To start a run, the user presses a key on a centrifuge's sloping front, and the key must also keep splashes of ethanol and acid from the circuit board behind it. Taking the top of the switch's 3.5 mm round stem as datum, the panel's outer face is about 1.5 mm above, a flat seat 17 mm across lies 2.5 mm below on the back of the panel round a 14.5 mm hole, and the board is 7 mm below, with a switch body 6 mm square and 3.5 mm high. The switch clicks at 2.6 N and travels 0.25 mm; the instrument has one such key, and 1,000 instruments are built a year.

The key has to seal and move at once, so it is a soft cap with a lip, moulded in silicone in one piece.

The lip is 16 mm across, wider than the 14.5 mm hole, and with the socket's grip on the stem it keeps the cap in when the panel is wiped. Its edge is moulded 0.6 mm higher than the seat and is pressed down when the panel is fitted. A press moves the cap by 0.25 mm, which leaves 0.35 mm of squeeze at the bottom of the stroke. Moulded silicone and the switch's height each vary by 0.1 mm or more, so an edge only 0.3 mm higher, with 0.05 mm left, would leave the seat on some keys during a press and could let a splash in.

The lip is 0.3 mm thick along the key's axis, which is 0.3 × cos 42° = 0.22 mm square to its slope, so that its push on the stem stays well below the switch's 2.6 N. A flat strip 47 mm long and 0.3 mm thick that bends over a width of 1 mm, in silicone of 2.5 MPa, would push with about 2.5 × 47 × 0.3³ / (4 × 1³) × 0.6 = 0.5 N; the sloping lip is thinner and longer, and pushes less. At twice the thickness it would push eight times as hard, and could hold the switch down.

The cap is 14 mm across, with 0.25 mm of room all round in the hole. Its dome stands about 2.5 mm proud of the panel, where a finger finds it.

Inside, a socket of 3.36 mm grips the 3.5 mm stem and keeps the cap centred. The stem's top bears on a step in this socket, so the press goes straight into the switch. The space round the socket is hollow, which keeps the rubber's walls thin and clears the switch body.

The part in CadQuery (millimetres):

```python
"""Run key. A domed rubber cap on a stem of 3.5 whose top is at z = 0. Its lip presses on the seat by more than the key's travel, and keeps the cap in."""

import math

import cadquery as cq

RUN_KEY_D = 14
RUN_KEY_SEAT = -2.5
KEY_H = 6.5
KEY_LIP = 1
d = RUN_KEY_D
seat = RUN_KEY_SEAT

r, top = d / 2, seat + KEY_H

# The dome is a sphere centred on the axis
dome_r, dome_h = r - 0.05, 0.3 * r
sphere_r = (dome_r**2 + dome_h**2) / (2 * dome_h)
half_angle = math.atan2(dome_h, dome_r)
dome_mid = (sphere_r * math.sin(half_angle), top - sphere_r * (1 - math.cos(half_angle)))

key = (
    cq.Workplane("XZ")
    .moveTo(0, top)
    .threePointArc(dome_mid, (dome_r, top - dome_h))
    .lineTo(r, seat - 0.3)
    .lineTo(r + KEY_LIP, seat + 0.6)  # the lip's edge: a press of 0.25 leaves 0.35 of squeeze
    .lineTo(r + KEY_LIP, seat + 0.3)  # thin, so that the lip doesn't load the switch
    .lineTo(r, seat - 0.6)
    .lineTo(r, seat - 0.9)
    .lineTo(r - 1.2, seat - 0.9)
    .lineTo(r - 1.3, top - 2.6)
    .lineTo(2.75, top - 2.3)
    .lineTo(2.7, -1.4)
    .lineTo(1.68, -1.4)
    .lineTo(1.68, 0)
    .lineTo(1.1, 0)
    .lineTo(1.05, top - 2)
    .lineTo(0, top - 2)
    .close()
    .revolve(360, (0, 0, 0), (0, 1, 0))
)

result = key
```
